Exhaust with chlorine and fluorine compounds leaves a turbomolecular pump at up to 200 Pa through a port that a KF25 clamp joins to the backing line. The port mounts on an upright flat, 64 mm wide and 46 mm high, on the side of the pump's base; centred on it are a 22 mm gas bore, a 28 mm counterbore 7 mm deep, an O-ring seat 33.2 mm across and 1.5 mm deep for a 2 mm cord, and four M4 threads on a 34 mm square. The customer's clamp needs free room behind the 40 mm rim, and 500 ports are needed a year.

The port turns a screwed joint into a KF25 end and must resist the exhaust, so it is turned from 304 stainless bar and electropolished. Its 22 mm bore is as wide as the gas way.

A spigot 27.9 mm across and 6 mm long centres it in the counterbore without touching the floor. The flange therefore closes metal to metal, and the O-ring is squeezed from 2 to 1.5 mm, or 25%. The flange is milled to a 42 mm square, which fits the 46 mm flat, and is 5 mm thick.

The screws lie 24 mm from the axis. Their 7 mm heads begin at 20.5 mm, just outside the 20 mm radius of the rim, so screws and key go in straight past it. An overall reach of 26 mm from the flat leaves 16 mm of tube behind the rim, 12 mm of it clear of the screw heads, for the clamp.

The part in build123d (millimetres):

```python
"""Outlet port."""

from math import radians, tan
from build123d import *

PAD = 42
PAD_HOLES = 34
PAD_T = 5
PAD_R = 28.5
SPIGOT_R = 14
SPIGOT_L = 6
OUTLET_L = 26
OUTLET_BORE = 22
UP = (0, 0, 1)
ON_PLANE = (Align.CENTER, Align.CENTER, Align.MIN)


def corners(w, h, z=0, centre=(0, 0)):
    return [(centre[0] + i * w / 2, centre[1] + j * h / 2, z) for i, j in ((-1, -1), (1, -1), (1, 1), (-1, 1))]


def plain(places, along, d, depth, **more):
    return dict(holes=places, along=along, d=d, depth=depth, **more)


def section(points):
    """Half section about z. A point is (r, z), (r, z, chamfer) or (r, z, 0, radius)."""
    with BuildSketch() as sketch:
        Polygon(*[p[:2] for p in points], align=None)
        for r, z, *size in points:
            if any(size):
                corner = sketch.vertices().sort_by_distance((r, z))[0]
                (chamfer if size[0] else fillet)(corner, size[-1])
    return Plane.XZ * sketch.sketch


def drill(*patterns):
    """Cuts hole patterns into the part being built; threads stand at their major diameter."""
    for h in patterns:
        r, depth = h["d"] / 2, h["depth"]
        mouth, start = h.get("tap", h["d"]) / 2, h.get("counterbore", (0, 0))
        shape = [(0, 0), (start[0] / 2, 0), (start[0] / 2, start[1])] if start[0] else [(0, 0)]
        shape += [(mouth, start[1])]
        if h.get("tap_depth", depth) < depth:
            shape += [(mouth, h["tap_depth"]), (r, h["tap_depth"]), (r, depth)]
        else:
            shape += [(mouth, depth)]
        hole = revolve(section(shape + [(0, depth + r / tan(radians(59)))]), Axis.Z, mode=Mode.PRIVATE)
        with Locations(*[Plane(p, z_dir=h["along"]) for p in h["holes"]]):
            add(hole, mode=Mode.SUBTRACT)


def kf_end(z, rim, recess, tube, bore):
    """ISO 2861 clamp flange, from its diameters: rim 3 thick, back at 15 degrees, recess 2.5 deep."""
    back = z - 3 - (rim - tube) / 2 * tan(radians(15))
    return [(tube / 2, PAD_T), (tube / 2, back), (rim / 2, z - 3), (rim / 2, z),
            (recess / 2, z), (recess / 2, z - 2.5), (bore / 2, z - 2.5)]


OUTLET_PORT = [(OUTLET_BORE / 2, -SPIGOT_L), (SPIGOT_R - 0.05, -SPIGOT_L, 0.5), (SPIGOT_R - 0.05, 0), (PAD_R, 0), (PAD_R, PAD_T),
               *kf_end(OUTLET_L, 40, 26.2, 25.4, OUTLET_BORE)]  # KF25
PAD_CLEARANCE = plain(corners(PAD_HOLES, PAD_HOLES), UP, 4.5, PAD_T + 0.5)


def cut_flats(across, z, height, count=2):
    with Locations((0, 0, z)), PolarLocations(across / 2 + 10, count):
        Box(20, 60, height, align=ON_PLANE, mode=Mode.SUBTRACT)


with BuildPart() as outlet:
    revolve(section(OUTLET_PORT), Axis.Z)
    cut_flats(PAD, 0, PAD_T, 4)
    drill(PAD_CLEARANCE)

result = outlet.part
```
